Two arms of a reading lamp meet at an elbow, the outer one hanging under the inner. You design the inner arm's half of the joint. Depths are from the end of the inner arm's tube, which is 12.7 mm outside and 10.7 mm inside.

The outer arm's sleeve, 17 mm across, starts at 4.2 mm; its 10.5 mm bore is full size down to 22 mm. A pin in the sleeve, with a 3.2 mm dog centred at 16.7 mm and its tip 4.1 mm from the axis, hangs the outer arm on you and must limit the turn to 300 degrees. A friction ring, 5 mm wide, has its top at 7.5 mm and needs a 9.3 mm seat.

Leads pass through in a soft silicone-coated sleeve 6.1 mm outside, which is pressed into your bore and held by 0.1 mm of squeeze. Loads: 4 N hanging, 3.6 N m bending, 5 N m on the stop. The joint's top is in plain view. 3,000 a year.

Five N m on the stop is 1.07 kN at 4.7 mm radius, pressing on only 1.1 by 3.2 mm: about 300 MPa. That calls for 42CrMo4, turned with journal, groove and bore in one chucking so that they run true.

The journal is 10.45 mm, 0.05 mm under the bore, and ends at 21.2 mm, clear of the sleeve's floor. The slot is 3.3 mm wide for the 3.2 mm dog and runs almost right round. Its floor leaves 0.75 mm of wall about the 6 mm wire way, thin but closed, so the dog cannot touch the leads. Under the slot 2.9 mm of journal remains to carry the hanging arm.

Above, a 17 mm collar continues the sleeve's outline, with a 14.4 mm step toward the tube. It ends at 4 mm, so a 0.2 mm seam keeps the faces from rubbing. A 10.6 mm spigot, 10 mm long, is brazed into the arm.

CAD program (CadQuery, mm):

```python
"""Elbow stem."""

import math
import cadquery as cq

ELBOW_SWING = 300
WIRE_WAY = 6
BRAZE_GAP = 0.1
PLAY = 0.05
EDGE = 0.3
ELBOW_BORE = 10.5
SPRING_TOP = -7.5
SPRING_WIDTH = 5
SPRING_ROOM = 0.6
SPRING_PLAY = 0.1
TUBE_D = 12.7
ARM_WALL, ARM_SPIGOT_L = 1, 10
ELBOW_D = 17  # in proportion to the stock tube, with wall for the stop pin's thread
ELBOW_STEP_D = 14.4
ELBOW_STEP_L = 2
SEAM_AT = 4
STEM_L = 21.2
ELBOW_STOP_AT = 16.7
PIN_DOG = 3.2
ARM_SPIGOT = TUBE_D - 2 * ARM_WALL - BRAZE_GAP
JOURNAL = ELBOW_BORE - PLAY
SLOT_Z = 0.05 - ELBOW_STOP_AT
SLOT_WIDTH = PIN_DOG + 0.1
SLOT_MIDDLE = 90
SLOT_SWEEP = ELBOW_SWING - 1
SLOT_FLOOR = 3.75
CUTTER_D = 10.5
RUN_OUT = 17


def rod(d, z0, z1):
    """A round boss between two heights."""
    return cq.Workplane("XY", origin=(0, 0, min(z0, z1))).circle(d / 2).extrude(abs(z1 - z0))


def polar(r, angle):
    return r * math.cos(math.radians(angle)), r * math.sin(math.radians(angle))


def radial(angle, r, z):
    """A place at radius r that looks away from the axis."""
    return cq.Plane(origin=(*polar(r, angle), z), xDir=(0, 0, -1), normal=(*polar(1, angle), 0))


def stop_slot():
    start = SLOT_MIDDLE - SLOT_SWEEP / 2 + RUN_OUT
    end = SLOT_MIDDLE + SLOT_SWEEP / 2 - RUN_OUT
    inner, outer = SLOT_FLOOR, SLOT_FLOOR + CUTTER_D
    way = SLOT_FLOOR + CUTTER_D / 2

    def cap(angle, side):
        """The tip of the cutter's round end."""
        x, y = polar(way, angle)
        dx, dy = polar(CUTTER_D / 2, angle + side * 90)
        return x + dx, y + dy

    room = (
        cq.Workplane("XY", origin=(0, 0, SLOT_Z))
        .moveTo(*polar(outer, start))
        .threePointArc(polar(outer, SLOT_MIDDLE), polar(outer, end))
        .threePointArc(cap(end, 1), polar(inner, end))
        .threePointArc(polar(inner, SLOT_MIDDLE), polar(inner, start))
        .threePointArc(cap(start, -1), polar(outer, start))
        .close()
        .extrude(SLOT_WIDTH / 2, both=True)
    )
    for a in (-SLOT_SWEEP / 2, SLOT_SWEEP / 2):
        place = radial(SLOT_MIDDLE + a, SLOT_FLOOR, SLOT_Z)
        room = room.union(cq.Workplane(place).circle(SLOT_WIDTH / 2).extrude(JOURNAL))
    return room


def spring_groove():
    top = SPRING_TOP + SPRING_PLAY
    bottom = SPRING_TOP - SPRING_WIDTH - SPRING_PLAY
    return rod(ELBOW_BORE, bottom, top).cut(rod(ELBOW_BORE - 2 * SPRING_ROOM, bottom, top))


stem = (
    rod(ARM_SPIGOT, ARM_SPIGOT_L, 0).edges(">Z").chamfer(EDGE)
    .union(rod(ELBOW_STEP_D, 0, -ELBOW_STEP_L).edges(">Z").chamfer(EDGE))
    .union(rod(ELBOW_D, -ELBOW_STEP_L, -SEAM_AT).edges("%CIRCLE").chamfer(EDGE))
    .union(rod(JOURNAL, -SEAM_AT, -STEM_L).edges("<Z").chamfer(EDGE))
    .cut(rod(WIRE_WAY, ARM_SPIGOT_L, -STEM_L))
    .cut(spring_groove())
    .cut(stop_slot())
)

result = stem
```
